Datum: centre plane x 0, middle axle y 0 (rear positive), axle line z 0; mm.
- Sealed body of a 30 kg sewer crawler. Sewage outside, 1 bar test air inside.
- Each side: axles at y 0 and ±150 in 26 × 10 needle cups, x 33.8 to 43.8, 5.1 kN in a drop. Idler pins, 8 mm, at y ±37.5, ±75, ±112.5.
- Gears 40.5 across and 10 wide, between two 1 mm washers, with 0.2 float. Cover, 5 thick, seats at x 56: 18 M4, two 4 mm dowels.
- Rear axles carry 43 mm bevel wheels. Pinion shafts at x ±20, z 0; their 26 × 8 bearings end at y 190.5.
- Motors at x ±20, z 31.5, from y 160.5 back to a plate at y 228.5: 30 across as far as y 203.5, 32 behind it. Below and between them a 16 mm shift actuator at x 0, z 15.75, from y 158.5 to the plate.
- Motor cover seats at z 66.5. Its plug reaches down to z 61 and seals against the motor room's wall by an O-ring at z 62.3 to 64.9; drive board and leads lie under it.
- Lift brackets, 20 wide, at x ±50.5, z 37.5; M5 at y 65.5 and 159.5.
- Lowered 76.2 mm camera: axis z 41, rear end y 101. Its last 20 is a 79 mm cap.
- 120 a year.

Bearings, gears and motors must keep their places under shock and the body must hold air, so I mill it from one 6061 billet and anodise it. At 120 a year that needs no tooling beyond fixtures.

- **Side pockets** are 12.2 deep from the cover's face: 10 of gear, two washers and 0.2 of float. No shims are needed.
- **Cover recesses** are 5 deep, so the covers' plates end flush at the 122 mm width and only their bearing bosses stand out.
- **Trough:** radius 40 about the deck's level, with its floor at z −2.5. The lowered tube clears the floor by about 5.5 and the trough's upper edges by 2; its 79 mm cap clears them by only about 4 and 0.7.
- **Raised block:** only the rear rises above the deck, to z 66.5, because the motors reach z 47.5 there, and leads, drive board and the cover's plug lie above them. It is 80 wide and fits between the lift brackets. An R6 cove leads up its nose.
- **Wall** from y 180.5 to 190.5 carries the pinion bearings. The shaft bores run 2 past it, through the bevel well's round corners.
- **Tail opening** lets shafts, motors and leads in from behind.

CAD program (CadQuery, mm):

```python
"""Chassis."""

from math import radians, sqrt, tan
import cadquery as cq

SIDES = (1, -1)
PITCH = {2: 0.4, 2.5: 0.45, 3: 0.5, 4: 0.7, 5: 0.8, 6: 1.0, 8: 1.25, 10: 1.5}
LEAD = 0.5  # lead-in of bores and shaft ends
TIGHT = 0.015
SLIP = 0.012
END_FLOAT = 0.2  # of axles and pinion shafts
AXLE_PITCH = 150
HALF_WIDTH, NOSE, TAIL, DECK, BELLY = 61, -185, 228.5, 37.5, -26.5
NOSE_RAMP, NOSE_RISE, NOSE_R = 20, 7, 3
TROUGH_R, TROUGH_END, GROOVE_DEPTH, GROOVE_R, GROOVE_FLAT = 40, 113, 1.5, 6, 7
GROOVES = (-69, 41, TROUGH_END - GROOVE_R - GROOVE_FLAT / 2)
SCOOP_R, SCOOP_L, SCOOP_FROM, SCOOP_SLOPE = 26, 44, -155, 7
DECK_HOLE_X, DECK_HOLES = 48.5, (-164, -131, -91, -59, 4)
NOSE_HOLE_X, NOSE_HOLE_Z, NOSE_LINE_X, NOSE_LINE_DEPTH = 52, 23.5, 44, 0.4
COVER_T, COVER_END, COVER_TOP, COVER_R = 5, 181, 35.5, 6.5
COVER_X = HALF_WIDTH - COVER_T
COVER_LOW_Z = -21
COVER_SCREWS = [(y, 30) for y in range(-175, 176, 50)] + [(s * y, z) for s in SIDES for y, z in (*[(y, COVER_LOW_Z) for y in (18.75, 56.25, 93.75, 131.25)], (173, -15))]
COVER_DOWELS, COVER_DOWEL = [(s * 131.25, -COVER_LOW_Z) for s in SIDES], (4, 12)  # they line up inner and outer axle bearings
SIDE_MODULE = 1.5
SIDE_TEETH = 25
SIDE_FACE = 10
THRUST_T = 1
SIDE_GEAR_TO = COVER_X - THRUST_T - END_FLOAT / 2
SIDE_GEAR_X = SIDE_GEAR_TO - SIDE_FACE
GEAR_STEP = SIDE_MODULE * SIDE_TEETH
STATIONS = [k * GEAR_STEP for k in range(-4, 5)]
AXLES = (-AXLE_PITCH, 0, AXLE_PITCH)
IDLERS = [y for y in STATIONS if y not in AXLES]
POCKET_X, POCKET_R = SIDE_GEAR_X - END_FLOAT / 2 - THRUST_T, 21.5
B6000 = (10, 26, 8, 15.1)
HK2010 = (20, 26, 10)
IR15 = (15, 20, 12)
CUP_TIGHT = 0.03
INNER_RING_X = SIDE_GEAR_X - IR15[2]
IDLER_PIN = (8, 24)
IDLER_PIN_X = 31
ROOM_FRONT, ROOM_BACK, ROOM_NOSE, ROOM_HALF, ROOM_FLOOR, ROOM_R, ROOM_LEAD = 127, 218, 18, 36.5, -23, 8.5, 1
WELL_HALF, WELL_TOP, WALL_FROM, WALL_TO, WALL_TOP = 33.5, 18.5, 180.5, 190.5, 16
WALL_RUN_OUT = 2  # the pinion shafts' bores go on past the wall, through the bevel well's round corners
DOOR_LOW, DOOR_TOP, DOOR_NOTCH, DOOR_R = -15, 48.2, 61, 6.5
SHAFT_X = 20
BEVEL_ROOM_D = 44.5
BEVEL_ROOM_FROM = 15
BOX_MODULE = 1
SMALL_TEETH = 26
LARGE_TEETH = 37
MOTOR_Z = BOX_MODULE * (SMALL_TEETH + LARGE_TEETH) / 2
WAIST_Z = MOTOR_Z / 2
ACTUATOR_D = 16
PLATE_SCREWS = [(s * 55.5, z) for s in SIDES for z in (-17, 28)]
PLATE_DOWELS = [(s * 55, 5.5) for s in SIDES]
GALLERY_D = 14
LID_HALF = 40
LID_Z = 66.5
LID_NOSE, LID_SHOULDER, BLEND_R = (15, 119), 144, 6
LID_SCREWS, LID_BACK_SCREWS = [(s * x, y) for s in SIDES for x, y in ((11, 123), (28, 223))], [(s * 17, 57) for s in SIDES]
LINK_X = 50.5
BRACKET_SCREWS = (65.5, 159.5)


def level(z):
    """Sketches on it are drawn in x and y, and extrude upward."""
    return cq.Workplane("XY", origin=(0, 0, z))


def side_plane(x):
    """Sketches on it are drawn in y and z, and extrude toward +x."""
    return cq.Workplane("YZ", origin=(x, 0, 0))


def end_plane(y):
    """Sketches on it are drawn in x and z, and extrude toward -y."""
    return cq.Workplane("XZ", origin=(0, y, 0))


def outline(*corners):
    """A sketch through corners (u, v) or (u, v, radius)."""
    sketch = cq.Sketch().polygon([c[:2] for c in (*corners, corners[0])])
    for u, v, radius in (c for c in corners if len(c) == 3):
        sketch = sketch.reset().vertices(cq.selectors.NearestToPointSelector((u, v, 0))).fillet(radius)
    return sketch.reset()


def mirrored(*half):
    """A sketch that is symmetric about u = 0, from the corners of its right half."""
    return outline(*half, *[(-c[0], *c[1:]) for c in reversed(half)])


def sink(spots, out, line):
    """Round holes of the line (radius, depth) at each spot of a face that lies in the named plane out."""
    axis = [(0, 0)] + [(0, -line[-1][1])] * bool(line[-1][0])
    section = cq.Workplane("XZ").polyline(axis + [(r, -depth) for r, depth in reversed(line)]).close()
    hole = section.revolve(360, (0, 0, 0), (0, 1, 0)).val()
    holes = [hole.moved(cq.Plane.named(out, spot).location) for spot in spots]
    return cq.Workplane(obj=cq.Compound.makeCompound(holes))


def point(d, depth):
    """The end of a blind hole, as a 140 degree drill leaves it."""
    return [(d / 2, depth), (0, depth + d / 2 * tan(radians(20)))]


def drilled(spots, out, d, depth):
    return sink(spots, out, [(d / 2, 0), (d / 2, depth)])


def tapped(spots, out, m, depth, spare=None):
    """A blind thread; its core hole goes on by three pitches."""
    core = round(m - PITCH[m], 1)
    return sink(spots, out, [(m / 2, 0), (m / 2, depth), (core / 2, depth), *point(core, depth + (spare or 3 * PITCH[m]))])


def reamed(spots, out, d, depth):
    """A blind dowel hole with its lead-in."""
    r = (d - TIGHT) / 2
    return sink(spots, out, [(d / 2 + 0.3, 0), (r, 0.3 + TIGHT / 2), (r, depth), (d / 2 - 0.1, depth), *point(d - 0.2, depth + 1)])


def seat(spots, out, *bores):
    """A stepped bore (diameter, depth), ... with a lead-in."""
    line, top = [(bores[0][0] / 2 + LEAD, 0)], LEAD
    for d, depth in bores:
        line, top = line + [(d / 2, top), (d / 2, depth)], depth
    return sink(spots, out, line)


def block(x, y, z):
    """A box between the limits x, y and z."""
    return cq.Workplane("XY", origin=(x[0], y[0], z[0])).box(x[1] - x[0], y[1] - y[0], z[1] - z[0], centered=False)


def trough():
    """The trough with its cross grooves, revolved about a lengthwise axis at deck level."""
    deep, flare = TROUGH_R + GROOVE_DEPTH, sqrt(GROOVE_R**2 - (GROOVE_R - GROOVE_DEPTH) ** 2)
    section = level(DECK).moveTo(0, TROUGH_END).lineTo(0, NOSE - 1).lineTo(TROUGH_R, NOSE - 1)
    for y0, y1 in [(y - GROOVE_FLAT / 2, y + GROOVE_FLAT / 2) for y in GROOVES]:
        last = (TROUGH_R, y1 + flare) if y1 + GROOVE_R < TROUGH_END else (deep - GROOVE_R, TROUGH_END)
        section = (
            section.lineTo(TROUGH_R, y0 - flare)
            .radiusArc((deep, y0), -GROOVE_R)
            .lineTo(deep, y1)
            .radiusArc(last, -GROOVE_R)
        )
    return section.close().revolve(360, (0, 0, 0), (0, 1, 0))


def gear_pocket():
    return cq.Sketch().push([(y, 0) for y in STATIONS]).circle(POCKET_R).reset().clean()


def block_face(back=TAIL):
    return mirrored((*LID_NOSE, 3), (LID_HALF, LID_SHOULDER, 3), (LID_HALF, back))


def nose_face():
    """The raised block's nose, with its flanks run on past the block's sides."""
    run = 2 * BLEND_R
    return mirrored((*LID_NOSE, 3), (LID_HALF + run, LID_SHOULDER + run), (LID_HALF + run, TAIL))


def nose_blend():
    """The cove that leads from the deck up the raised block's nose."""
    return (
        block((-TAIL, TAIL), (0, 2 * TAIL), (DECK - 1, DECK))
        .union(level(DECK).placeSketch(nose_face()).extrude(BLEND_R + 1))
        .edges()
        .filter(lambda e: abs(e.Center().z - DECK) < 1e-4 and LID_NOSE[1] - 1 < e.Center().y < LID_SHOULDER)
        .fillet(BLEND_R)
        .intersect(block((-LID_HALF, LID_HALF), (0, LID_SHOULDER + BLEND_R), (DECK, DECK + BLEND_R)))
    )


def room_face(half=ROOM_HALF, back=ROOM_BACK):
    """The motor room's plan, which follows the block's nose."""
    return mirrored((ROOM_NOSE, ROOM_FRONT, ROOM_R), (half, ROOM_FRONT + half - ROOM_NOSE, ROOM_R), (half, back, ROOM_R))


def door_face():
    """The opening in the tail that shafts, motors and leads pass."""
    return mirrored((ROOM_HALF, DOOR_LOW, DOOR_R), (ROOM_HALF, DOOR_TOP, DOOR_R), (GALLERY_D / 2 + 0.5, DOOR_TOP, 2), (GALLERY_D / 2 + 0.5, DOOR_NOTCH, DOOR_R))


profile = outline((NOSE, DECK, NOSE_R), (NOSE, BELLY + NOSE_RISE), (NOSE + NOSE_RAMP, BELLY), (TAIL, BELLY), (TAIL, DECK))
plan = mirrored((HALF_WIDTH, NOSE, NOSE_R), (HALF_WIDTH, TAIL))
chassis = (
    side_plane(-HALF_WIDTH)
    .placeSketch(profile)
    .extrude(2 * HALF_WIDTH)
    .intersect(level(-2 * DECK).placeSketch(plan).extrude(4 * DECK))
    .union(level(DECK).placeSketch(block_face()).extrude(LID_Z - DECK))
    .union(nose_blend())
    .cut(level(WELL_TOP).placeSketch(room_face()).extrude(LID_Z))
)
room_edges = chassis.faces(">Z").val().innerWires()[0].Edges()
chassis = chassis.newObject(room_edges).chamfer(ROOM_LEAD)
chassis = chassis.cut(trough())

# the scoop in the trough's front, which slopes down to the nose
scoop = (
    cq.Workplane("XZ", origin=(0, 5, SCOOP_R))
    .circle(SCOOP_R)
    .extrude(SCOOP_L)
    .rotate((0, 0, 0), (1, 0, 0), SCOOP_SLOPE)
    .translate((0, SCOOP_FROM, DECK - TROUGH_R))
)
chassis = chassis.cut(scoop)

recess = outline((-COVER_END, COVER_TOP, COVER_R), (-COVER_END, 2 * BELLY), (COVER_END, 2 * BELLY), (COVER_END, COVER_TOP, COVER_R))
for s, out in zip(SIDES, ("YZ", "ZY")):
    chassis = (
        chassis.cut(side_plane(s * COVER_X).placeSketch(recess).extrude(s * 10))
        .cut(side_plane(s * POCKET_X).placeSketch(gear_pocket()).extrude(s * 15))
        .cut(seat([(s * POCKET_X, y, 0) for y in AXLES[:2]], out, (HK2010[1] - CUP_TIGHT, HK2010[2]), (IR15[1] + 2, POCKET_X - INNER_RING_X + 0.6)))
        .cut(seat([(s * POCKET_X, AXLE_PITCH, 0)], out, (HK2010[1] - CUP_TIGHT, POCKET_X - WELL_HALF + 1)))
        .cut(reamed([(s * POCKET_X, y, 0) for y in IDLERS], out, IDLER_PIN[0], POCKET_X - IDLER_PIN_X))
        .cut(tapped([(s * COVER_X, y, z) for y, z in COVER_SCREWS], out, 4, 8))
        .cut(reamed([(s * COVER_X, y, z) for y, z in COVER_DOWELS], out, COVER_DOWEL[0], COVER_DOWEL[1] - COVER_T))
        .cut(block((s * NOSE_LINE_X - 0.5, s * NOSE_LINE_X + 0.5), (NOSE - 1, NOSE + NOSE_LINE_DEPTH), (BELLY, DECK)))
    )

# Wells for bevel gears and shafts, and the wall between them that carries the pinion shafts
rear_well = mirrored((ROOM_HALF, WALL_TO, ROOM_R), (ROOM_HALF, ROOM_BACK, ROOM_R))
for face, floor in ((room_face(half=WELL_HALF), WALL_TOP), (room_face(half=WELL_HALF, back=WALL_FROM), ROOM_FLOOR), (rear_well, ROOM_FLOOR)):
    chassis = chassis.cut(level(floor).placeSketch(face).extrude(WELL_TOP - floor))
chassis = chassis.cut(end_plane(TAIL).placeSketch(door_face()).extrude(TAIL - ROOM_BACK + ROOM_R))
for s in SIDES:
    bevel_room = side_plane(s * BEVEL_ROOM_FROM).moveTo(AXLE_PITCH, 0).circle(BEVEL_ROOM_D / 2)
    chassis = chassis.cut(bevel_room.extrude(s * (WELL_HALF - BEVEL_ROOM_FROM)))

chassis = (
    chassis.cut(drilled([(s * SHAFT_X, WALL_TO + ROOM_R, 0) for s in SIDES], "ZX", B6000[1] + 3, ROOM_R))
    .cut(seat([(s * SHAFT_X, WALL_TO, 0) for s in SIDES], "ZX", (B6000[1] + SLIP, B6000[2] + END_FLOAT), (20, WALL_TO - WALL_FROM + WALL_RUN_OUT)))
    .cut(drilled([(0, WALL_TO, WAIST_Z)], "ZX", ACTUATOR_D + 2, WALL_TO - WALL_FROM))
    .cut(tapped([(s * DECK_HOLE_X, y, DECK) for s in SIDES for y in DECK_HOLES], "XY", 5, 8))
    .cut(tapped([(s * LINK_X, y, DECK) for s in SIDES for y in BRACKET_SCREWS], "XY", 5, 11.5, spare=1.5))
    .cut(tapped([(x, y, LID_Z) for x, y in LID_SCREWS], "XY", 4, 9))
    .cut(drilled([(x, TAIL, z) for x, z in LID_BACK_SCREWS], "ZX", 4, TAIL - ROOM_BACK))
    .cut(tapped([(s * NOSE_HOLE_X, NOSE, NOSE_HOLE_Z) for s in SIDES], "XZ", 5, 4.5, spare=1.5))
    .cut(tapped([(x, TAIL, z) for x, z in PLATE_SCREWS], "ZX", 5, 12))
    .cut(reamed([(x, TAIL, z) for x, z in PLATE_DOWELS], "ZX", 4, 7))
)

result = chassis
```
